Before each hole is drilled, a clamping foot presses this tubular tip on the aircraft's skin. The cutter works through it, and chips are sucked back through it.
- Foot plate: a 35 mm bore, and two M4 threads 26 mm to each side of the axis.
- At rest the plate is 54 mm from a curved skin and 58 mm from a flat one. The foot's stroke is 30 mm.
- Cutter and holder: 15 mm across.
- Force: 965 N. It must not dent aluminium.
- Air has to get in at the skin while the nose is pressed down.
- Fitters remove it on the aircraft to reach the cutter, without taking any screw right out.
- Nearest neighbours on the plate: sensor nuts 44 mm from the axis.
- 10 a year.

Height comes first. At 38 mm the nose rests 16 mm off a curved skin and 20 mm off a flat one, so it travels clear and the 30 mm stroke always reaches.

The tip has a 20 mm bore, 2.5 mm clear of the cutter all round, and a 28 mm face. Four slots, 6 mm wide and 4 mm deep, let air in under load. About 206 mm² of face remains, so 965 N presses with 4.7 MPa, far below what marks aluminium. Behind the tip the bore opens to 30 mm to let chips through.

A spigot of 34.96 mm centres the nose in the plate. The 64 mm flange has two keyholes: slacken the screws, turn by 20°, and it lifts off over their heads.

It is turned from 303 stainless, which stands rubbing and chips, and the slots and keyholes are milled afterwards.

The part in FreeCAD (millimetres):

```python
"""Nose."""

import math

import FreeCAD as App
import Part
from FreeCAD import Vector

UP = Vector(0, 0, 1)
NOSE_PCD, NOSE_H, NOSE_BORE, NOSE_TWIST, NOSE_INLET = 52, 38, 20, 20, (6, 4)
CLEARANCE = {3: 3.4, 4: 4.5, 5: 5.5, 6: 6.6, 8: 9}
COUNTERBORE = {3: 6.5, 4: 8, 5: 10, 6: 11}


def polar(radius, angle):
    return Vector(radius * math.cos(math.radians(angle)), radius * math.sin(math.radians(angle)), 0)


def lathed(profile):
    """Revolves corners (radius, z) about z."""
    points = [Vector(r, 0, z) for r, z in profile]
    face = Part.Face(Part.makePolygon(points + points[:1]))
    return face.revolve(Vector(0, 0, 0), UP, 360)


def nose_blank():
    r = NOSE_BORE / 2
    outside = [(15, -3), (16.98, -3), (17.48, -2.5), (17.48, 0), (32, 0), (32, 5), (20, 5), (20, NOSE_H - 14), (r + 4, NOSE_H)]
    return lathed([*outside, (r, NOSE_H), (r, NOSE_H - 4), (15, NOSE_H - 12)])


def nose_keyholes(depth):
    r, w = NOSE_PCD / 2, CLEARANCE[4] / 2
    start, middle, end = 90, 90 + NOSE_TWIST / 2, 90 + NOSE_TWIST
    slot = Part.Wire([
        Part.Arc(polar(r + w, start), polar(r + w, middle), polar(r + w, end)).toShape(),
        Part.Arc(polar(r + w, end), polar(r, end) + polar(w, end + 90), polar(r - w, end)).toShape(),
        Part.Arc(polar(r - w, end), polar(r - w, middle), polar(r - w, start)).toShape(),
        Part.Arc(polar(r - w, start), polar(r, start) + polar(w, start - 90), polar(r + w, start)).toShape(),
    ])
    head = Part.makeCylinder(COUNTERBORE[4] / 2, depth, polar(r, end))
    keyhole = Part.Face(slot).extrude(UP * depth).fuse(head).removeSplitter()
    return [keyhole, keyhole.rotated(Vector(0, 0, 0), UP, 180)]


# To change the cutter on the aircraft: slacken two screws, twist the nose off, feed 42 forward, break the cutter loose with two spanners, and unscrew it at 34.
nose = nose_blank()
for keyhole in nose_keyholes(5):
    nose = nose.cut(keyhole)

# air inlets
width, height = NOSE_INLET
inlet = Part.makeBox(2 * NOSE_BORE, width, height, Vector(-NOSE_BORE, -width / 2, NOSE_H - height))
nose = nose.cut(inlet)
nose = nose.cut(inlet.rotated(Vector(0, 0, 0), UP, 90))

result = nose.removeSplitter()
Part.show(result)
```
